If a robot's waist overruns, one pin under its turret must stop it and be the only thing that suffers. Distances count down from the turret's underside.

The turret has a socket of 22 mm diameter, 22 deep, with an M16 thread beyond its floor, 25 long. A fixed bracket catches the pin between 33 and 50 below the underside. A polyurethane sleeve, 22 x 30 and 44 long, slides over the pin before it is fitted, starts at the underside, and must not drop off. Leads pass 19 mm from the pin's axis, so stay inside that.

At the drive's peak the bracket pushes sideways with 12 kN, and the pin must hold. In a crash at full speed, 310 J, it should bend rather than crack a casting. It is changed with a spanner, with the turret lifted off, and works in a greasy, dusty room. We need 300 a year, plus spares.

The pin should yield and stretch, not snap, so it is plain S355, unhardened. It is turned and threaded in one chucking, and its head is milled to a hexagon.

The sleeve meets the bracket from 33 to 44 down, so the lever is about 38 mm: 12 kN makes 0.46 kN m. A 22 mm section goes fully plastic at 22³ / 6 × 345 = 0.61 kN m. The skin yields at the drive's peak, but the pin holds; a crash bends it.

The shank fills the socket, so the socket takes the bending and the M16 stud only clamps. The shoulder seats on the socket's floor, and a relief 13 mm across lets the thread run out. The shank goes on 44 mm for the sleeve. A collar of 25 mm holds the sleeve up, and below it is a hexagon, 19 across flats and 6 high. It is tightened to 60 N m and blackened.

The part in FreeCAD (millimetres):

```python
"""Stop pin."""

import math

import FreeCAD as App
import Part
from FreeCAD import Vector

PLAY = 0.04  # comes off a spigot


def spun(corners):
    """Corners (radius, height) revolved about the z axis."""
    points = [Vector(radius, 0, z) for radius, z in corners]
    face = Part.Face(Part.makePolygon(points + points[:1]))
    return face.revolve(Vector(0, 0, 0), Vector(0, 0, 1), 360)


STOP_PIN, STOP_SOCKET, STOP_STUD, STOP_HEAD, STOP_SLEEVE = 22, 22, (16, 22), (25, 8), (30, 44)
STOP_SHANK, STOP_RELIEF = (STOP_PIN - PLAY) / 2, (6.5, 4)  # z = 0 on the pin's shoulder, and its stud points to -z
STOP_NECK = STOP_SOCKET + STOP_SLEEVE[1]
STOP_HEXAGON = (19, 6)  # across flats, and height; the pin hangs head down, and is tightened to 60 N m with medium thread lock

r, end, (root, relief), (flats, height) = STOP_STUD[0] / 2, -STOP_STUD[1], STOP_RELIEF, STOP_HEXAGON
collar = STOP_NECK + STOP_HEAD[1] - height
pin = spun([(0, end), (r - 1.5, end), (r, end + 1.5), (r, -relief), (root, -relief), (root, 0), (STOP_SHANK - 0.5, 0), (STOP_SHANK, 0.5), (STOP_SHANK, STOP_NECK),
            (STOP_HEAD[0] / 2, STOP_NECK), (STOP_HEAD[0] / 2, collar), (0, collar)])

corner = flats / 2 / math.cos(math.pi / 6)
points = [Vector(corner * math.cos(i * math.pi / 3), corner * math.sin(i * math.pi / 3), collar) for i in range(6)]
hexagon = Part.Face(Part.makePolygon(points + points[:1])).extrude(Vector(0, 0, height))

result = pin.fuse(hexagon).removeSplitter()
Part.show(result)
```
